Under a building's steel beam, this crosspiece carries one hanging point of a crane runway.

- Datum: the beam's centre line. The flange is 82 mm wide.
- Girder clamps grip the flange's edges. Their M10 bolts come down 54 mm each side of the centre line, with 40 mm packers between flange and crosspiece.
- An M16 rod hangs from the middle. Nuts above and below the crosspiece, the upper one on a 30 mm washer, set the runway's height.
- The rod pulls down with up to 2.6 kN.
- People work underneath, so stress should stay under a quarter of yield.
- Yearly need: 240.

The crosspiece is a beam on two bolts, loaded in the middle: 1.3 kN × 54 mm = 70 Nm. Flat bar 40 mm wide and 20 mm thick, less a 17 mm hole for the rod, sees 46 MPa there. That is about a fifth of S235's yield, which is 225 MPa at this thickness. At 16 mm thick the stress would be 72 MPa, over the quarter that is allowed.

The 40 mm width also gives the 30 mm washer a full seat. The clamp bolts get plain 11 mm holes. The bar is 240 mm long and runs 66 mm past each bolt.

It needs only a saw, three drilled holes on the centre line and zinc plating. No face is machined, because the nuts take up any error in height.

The part in CadQuery (millimetres):

```python
"""Hanger bar."""

import cadquery as cq

SIDES = (-1, 1)
CLEAR = {4: 4.5, 5: 5.5, 6: 6.6, 8: 9, 10: 11, 12: 13, 16: 17}  # clearance holes
HANGER_BAR = (240, 40, 20)
CLAW_X = 54


def make_drilled_bar(size, holes):
    """Flat bar that lies under z = 0, with holes (x, diameter) on its centre line."""
    length, width, height = size
    bar = cq.Workplane("XY").box(length, width, height).translate((0, 0, -height / 2))
    for x, d in holes:
        bar = bar.cut(cq.Workplane("XY").center(x, 0).circle(d / 2).extrude(-height))
    return bar


def make_hanger_bar():
    return make_drilled_bar(HANGER_BAR, [(0, CLEAR[16]), *[(s * CLAW_X, CLEAR[10]) for s in SIDES]])


result = make_hanger_bar()
```
